Three cameras sit in a sealed oval tube above a kitchen. They need a common carrier that slides in from the end.

- Datum: the tube's middle; y toward the windows. Inside, the oval is 119 × 47 mm.
- Two end caps are screwed to the carrier, each with two M5 on the centre line, 44 mm apart. They must stop on it 346 mm apart, which squeezes their gaskets from 2 to 1.6 mm.
- One cap has a 22 mm boss, 3 mm off centre toward the windows, reaching 15 mm in.
- The cameras' backs lie at y = −14. Along the tube they sit at +60, −40 and −110 mm, each on two M3 screws from behind, spaced 54, 17.4 and 14.4 mm.
- Cameras: 165 g together. They must keep their aim.
- 100 a year.

The carrier is also the tie rod between the caps, and its length sets the gasket's squeeze. One folded strip does both: a flat bed with a tab turned up at each end, 346 mm over the tabs.

It is 5052-H32, which folds without cracking at a 3 mm inner radius. The 3 mm thickness keeps the bed stiff under the cameras, and gives the tabs enough metal to hold pressed-in M5 nuts in 6.4 mm holes. Plain threads in 3 mm of soft aluminium could strip when the caps are refitted.

The bed is 70 mm wide. At its depth the oval is about 82 mm across, so it slides in freely.

Each tab reaches 18 mm past the centre line and has a 22.5 mm hole, 3 mm off centre, for the boss. Both tabs are alike. The tabs' holes are drilled after folding, so that bending errors don't shift them. Six 3.4 mm holes take the cameras' screws.

The model, in build123d:

```python
"""Camera tray. Here y runs along the tube, from its middle, and z toward the windows, from the bed's back, which lies at the brief's y = -17.
The caps are screwed to its two tabs."""

from build123d import *

CLEARANCE = {2.5: 2.9, 3: 3.4, 4: 4.5, 5: 5.5, 6: 6.6, 8: 9, 10: 11}
HEAD_LONG = 360
HEAD_CAP = 4
HEAD_SCREWS = 44
CAMERAS = {"Depth camera": (120, (25, 90), (16, 80)), "Colour camera": (220, (29, 29), (18, 18)), "Thermal camera": (290, (24, 24), (14, 14))}  # place, body, window
TRAY_Y, TRAY, TRAY_TAB = -14, (70, 3), 18
HEAD_BOSS = (22, 3, 22)
ON_FLOOR = (Align.CENTER, Align.CENTER, Align.MIN)


def rod(d, z0, z1, at=Location(), to=None):
    """A cylinder along the z of a place, or a cone that ends at the diameter `to`."""
    shape = Solid.make_cone(d / 2, to / 2, z1 - z0) if to else Solid.make_cylinder(d / 2, z1 - z0)
    return shape.moved(at * Pos(0, 0, z0))


def cut(*solids):
    add(list(solids), mode=Mode.SUBTRACT)


def drill(at, points, d, depth, above=0):
    cut(*[rod(d, -depth, above, at * Pos(*p)) for p in points])


def fold(at, long, thick, angle, leg, radius=None, wider=0):
    """A bend and its leg on a sheet's edge. `at` is on the underside of the edge's middle, x pointing out; gives the leg's end."""
    pivot = (radius or thick) + thick if angle > 0 else -(radius or thick)
    edge = lambda half: Face(Wire.make_polygon([(0, -half, 0), (0, half, 0), (0, half, thick), (0, -half, thick)]))
    start = at * Pos(0, 0, pivot) * Rot(0, -angle, 0) * Pos(0, 0, -pivot)
    add(Solid.revolve(edge(long / 2), abs(angle), Axis((0, 0, pivot), (0, -angle, 0))).moved(at))
    if leg:
        add(Solid.extrude(edge(long / 2 + wider), (leg, 0, 0)).moved(start))
    return start * Pos(leg, 0, 0)


def edge_at(turn, out):
    return Rot(0, 0, turn) * Pos(out, 0, 0)


CAP_SCREWS = [(side * HEAD_SCREWS / 2, 0) for side in (1, -1)]


def camera_holes(name):
    _, (_, long), _ = CAMERAS[name]
    return [(0, side * long * 0.3) for side in (1, -1)]


wide, thick = TRAY
half = HEAD_LONG / 2 - HEAD_CAP - 3 - 2 * thick
with BuildPart() as tray:
    Box(wide, 2 * half, thick, align=ON_FLOOR)
    for turn in (90, 270):
        end = fold(edge_at(turn, half), wide, thick, 90, -TRAY_Y - thick + TRAY_TAB)
        drill(end * Pos(-TRAY_TAB, 0, thick), [(0, x) for x, _ in CAP_SCREWS], 6.4, thick)
        drill(end * Pos(-TRAY_TAB, 0, thick), [(HEAD_BOSS[1], 0)], HEAD_BOSS[0] + 0.5, thick)
    drill(Pos(0, 0, thick), [(x, y + HEAD_LONG / 2 - z) for name, (z, _, _) in CAMERAS.items() for x, y in camera_holes(name)], CLEARANCE[3], thick)

result = tray.part
```
